Twelve cables climb the inside of a robot's upper arm. At two places they must be held fast, so that the slack for the joints above and below stays where it belongs. At each place two of this part close on the cables, face to face, so it must fit its own twin.

The arm has a flat boss there with two M5 threads. Along the boss, from its datum, they are at −28 and 31 mm. The cables cross at −55, −43, −35.5, −19, −9.5, −2, 6.5, 16, 23.5, 39.5, 49 and 56 mm. In the same order they measure 13, 7, 5, 9, 7, 5, 9, 7, 5, 9, 7 and 4 mm.

Plugs are already on the cables. The inside is dry. We need 160 pieces a year.

Cables with plugs have to be laid in from the side, so the clamp parts through the middle of every cable. Each piece has twelve half-round grooves in one face. Turned over about its long axis, it meets itself groove for groove, so one design serves both sides.

The grooves are 0.6 mm smaller than the cables, enough to grip the jackets when the faces close. The piece is 130 × 16 × 10 mm. Under the largest groove 3.8 mm is left.

The two screws pass through 5.5 mm holes in the gaps at −28 and 31 mm, with at least 1.5 mm to the nearest groove. They clamp the pair straight onto the boss.

Twelve grooves in several sizes would mean many cutters on a mill, and 160 small pieces do not pay for a mould. Printing in PA12 makes them in one batch, tough and smooth enough for the jackets.

The part in FreeCAD (millimetres):

```python
"""Cable clamp. Two of these close on the cables, which are laid in from the side."""

import FreeCAD as App
import Part
from FreeCAD import Vector

CLEARANCE = {4: 4.5, 5: 5.5, 6: 6.6, 8: 9, 10: 11, 12: 13.5, 16: 17.5}

KINDS = ("power", "feedback", "encoder")
WIRES = {(kind, axis): d for kind, sizes in zip(KINDS, ((15, 15, 13, 9, 9, 9), (7,) * 6, (5, 5, 5, 5, 5, 4))) for axis, d in enumerate(sizes, 1)}
ARM_LANES = dict(zip(((kind, axis) for axis in (3, 4, 5, 6) for kind in KINDS), (-55, -43, -35.5, -19, -9.5, -2, 6.5, 16, 23.5, 39.5, 49, 56)))
SQUEEZE = 0.6
CLAMP = (130, 16, 10)  # one half
CLAMP_BOLTS = (5, ((-28, 0), (31, 0)))  # thread, places on the joint face

length, width, height = CLAMP
clamp = Part.makeBox(length, width, height, Vector(-length / 2, -width / 2, 0))
clamp = clamp.makeFillet(4, [e for e in clamp.Edges if e.BoundBox.ZLength > height / 2])

# The clearance holes
thread, points = CLAMP_BOLTS
tools = [Part.makeCylinder(CLEARANCE[thread] / 2, height + 2, Vector(x, y, -1)) for x, y in points]

# The cable lanes, half in each clamp
for wire, x in ARM_LANES.items():
    tools.append(Part.makeCylinder((WIRES[wire] - SQUEEZE) / 2, width + 2, Vector(x, -width / 2 - 1, height), Vector(0, 1, 0)))

result = clamp.cut(tools).removeSplitter()
Part.show(result)
```
